In each slot of our servo motor's stator two coils of different phases lie side by side. Something must keep them apart, both in the slot and where they turn round its ends.

The iron is 60 mm long, and the coils stand 8 mm beyond it at each end. Radially they fill 25.8 to 34.3 mm from the shaft's axis. The slot's closing strip has its back at radius 25.6, and the end insulators' rings begin at radius 36. The gap left between the coils is 0.5 mm. The piece goes in endwise, by hand, after winding; resin then fixes it.

The proof voltage is 1,960 V and the winding is rated for 155 °C. There are 12 to a motor, so 72,000 a year.

A barrier that is pushed 76 mm along a tight gap must be smooth, flat and stiff enough not to buckle. PPSU sheet of 0.5 mm fills the gap and bears the winding's 155 °C. At about 15 kV/mm it stands 7.5 kV, well over the proof voltage.

The blank is a plain rectangle, cut with a steel-rule die. It is 76 mm long, the 60 mm of iron and 8 mm at each end, so it parts the end turns too and finishes flush with them.

Its width is 10.3 mm, from the closing strip at radius 25.6 to radius 35.9. That leaves 0.1 mm to the rings and overlaps the coils on both edges, so no wire can slip round. The corners have a 1 mm radius, which helps it start into the slot without scraping the enamel.

The model, in build123d:

```python
"""Phase separator, drawn flat about its own middle, which lies 30.75 mm from the shaft's axis, halfway along the iron.

x points outward from the shaft, y runs along it, and z is the thickness.
"""

from build123d import *

STACK_L = 65
SHEET = 0.5
REGISTER_SHEETS = 5
ACTIVE_L = STACK_L - 2 * REGISTER_SHEETS * SHEET
SLOT_TOP = 24.8
LINER_T = 0.3
WEDGE_T = 0.5
SEPARATOR_T = 0.5
SEPARATOR_TO = 35.9
WEDGE_AT = SLOT_TOP + LINER_T
WEDGE_BACK = WEDGE_AT + WEDGE_T
COIL_BUILD = 4.5
SADDLE_H = 3.5
SEPARATOR_L = ACTIVE_L + 2 * (SADDLE_H + COIL_BUILD)  # it parts the end turns too

with BuildPart() as separator:
    with BuildSketch():
        RectangleRounded(SEPARATOR_TO - WEDGE_BACK, SEPARATOR_L, 1)
    extrude(amount=SEPARATOR_T)

result = separator.part
```
